An overhanging arm runs on rails above a welded cabinet. Its weight tries to lift the inner rail, and this prop ties that rail's end post down to the cabinet's base.

What the prop has to do:
- Join the top of a lower cross rail to the underside of an upper one, 910 mm above it. Both rails are 60 mm wide square steel tube.
- Stand in line with a 60 mm square post that is welded on above the upper rail.
- Carry a pull of 5 kN when the arm is at that end of its travel.
- Survive welding all round and oven coating with the frame.
- Be made 80 times a year.

This is a straight tie, so a sawn length of square tube does it: S235, 60 x 60 x 4 mm, 910 mm long with square ends. The 60 mm side matches the rails and the post above, so the faces line up and the load runs straight through.

The section has about 870 mm² of steel. At 5 kN that is 5.9 N/mm² at the vent hole, so strength doesn't set the size; the match with its neighbours does.

Both ends are closed by welding. A 5.5 mm hole, 90 mm from one end, lets the air out while the tube is welded and heated for coating. It passes through one wall only and takes about 22 mm² from the section. The hole is drilled in a jig after sawing, and nothing else needs machining.

CAD program (build123d, mm):

```python
"""End prop."""

from build123d import *

UP = (0, 0, 1)
RIGHT = (1, 0, 0)
BACK = (0, 1, 0)
TUBE = 60
TUBE_WALL = 4
TUBE_R = 6
VENT = 5.5  # lets the air out of each welded tube
BASE_Z = 120
DECK_Z = 1150


def at(x=0, y=0, z=0, way=UP, turn=0):
    """A place whose z axis points along way, turned about it."""
    return Location(Plane((x, y, z), x_dir=BACK if way[0] else RIGHT, z_dir=way)) * Rot(0, 0, turn)


def lower(places, depth):
    return [place * Pos(0, 0, -depth) for place in places]


def disc(d, z0, z1, places=(Pos(),), mode=Mode.ADD):
    with Locations(*lower(places, -(z0 + z1) / 2)):
        Cylinder(d / 2, abs(z1 - z0), mode=mode)


def slab(size, r, z0, z1, place=Pos(), mode=Mode.ADD):
    """A rectangle with round corners, extruded."""
    with BuildSketch(Plane(place).offset(z0)) as sketch:
        RectangleRounded(size[0], size[1], r)
    extrude(sketch.sketch, z1 - z0, mode=mode)


def drilled(places, d, depth):
    disc(d, -depth, 0, places, Mode.SUBTRACT)


def square_tube(length, size=(TUBE, TUBE), wall=TUBE_WALL, r=TUBE_R):
    """Along z, with its vent on the +y face."""
    slab(size, r, 0, length)
    slab([side - 2 * wall for side in size], r - wall, 0, length, mode=Mode.SUBTRACT)
    drilled([at(0, size[1] / 2, 90, BACK)], VENT, wall)


with BuildPart() as prop:
    square_tube(DECK_Z - BASE_Z - 2 * TUBE)

result = prop.part
```
